Both sides of a robot's chassis have an opening through which the drive wheel comes out, and a removable piece, 600 a year, must close it and carry an emergency stop and a push button. Taking the floor under the axle as datum (y to the rear, z up), the chassis wall spans y = ±170, ends at z = 100, is open between y = ±78, and has M6 threads at (-150, 64), (-92, 86), (92, 86) and (150, 64); the stop needs a 22.3 mm hole at (130, 122) and the button a 16.2 mm hole at (88, 122). Neighbours leave the heights from z = 50 to 173 free, but ahead of y = -83 a laser scanner looks out above z = 118; a plastic cover outside leans in to 5.5 mm from the wall's plane at z = 173, and a hand may strike the stop with 200 N.

The buttons sit above the chassis wall, so the piece has to stand up past it, stiff enough for a blow. A flat sheet of 3 mm S235, laser-cut and powder-coated, is enough. The blow acts 22 mm above the wall's edge: 4.4 Nm, which over a 60 mm wide strip (90 mm³) is 49 MPa.

The plate runs from y = -165 to 165, so it overlaps the wall on both sides of the opening and is held by two M6 screws on each. Behind y = -70 it rises to z = 172.5, close under the free height, where it also backs the cover. Ahead of that it steps down to z = 100, well below the scanner's view.

With no folds and plain through holes, the same piece serves left and right. Its corners are rounded to 8 mm.

The model, in FreeCAD:

```python
"""Side plate. Closes the wheel's gate, carries the buttons, and backs the side cover."""

import FreeCAD as App
import Part
from FreeCAD import Vector

SEAM = 0.5  # gaps where the skin is parted into covers
STRIPE_Z = 173
STOP_Y, BUTTON_Y, BUTTON_Z = 130, 88, 122
STOP_HOLE, BUTTON_HOLE = 22.3, 16.2  # IEC 60947-5-1 panel holes
CLEAR = {3: 3.4, 4: 4.5, 5: 5.5, 6: 6.6, 8: 9}
PLATE = 3
PAN_WALL_TOP = 100
SIDE_HALF, SIDE_FOOT, SIDE_STEP, SIDE_SCREWS = 165, 52, -70, [(-150, 64), (-92, 86), (92, 86), (150, 64)]  # side plates


def hole(y, z, diameter):
    return Part.makeCylinder(diameter / 2, PLATE, Vector(-PLATE / 2, y, z), Vector(1, 0, 0))


def button_holes(stop, button):
    return [hole(y, BUTTON_Z, diameter) for y, diameter in ((STOP_Y, stop), (BUTTON_Y, button))]


top = STRIPE_Z - SEAM
outline = [(-SIDE_HALF, SIDE_FOOT), (SIDE_HALF, SIDE_FOOT), (SIDE_HALF, top), (SIDE_STEP, top), (SIDE_STEP, PAN_WALL_TOP), (-SIDE_HALF, PAN_WALL_TOP)]
points = [Vector(-PLATE / 2, y, z) for y, z in outline]
flat = Part.Face(Part.makePolygon(points + points[:1]))
plate = flat.extrude(Vector(PLATE, 0, 0))
corners = [e for e in plate.Edges if e.BoundBox.XLength > PLATE / 2]
plate = plate.makeFillet(8, corners)
plate = plate.cut(button_holes(STOP_HOLE, BUTTON_HOLE) + [hole(y, z, CLEAR[6]) for y, z in SIDE_SCREWS])

result = plate
Part.show(result)
```
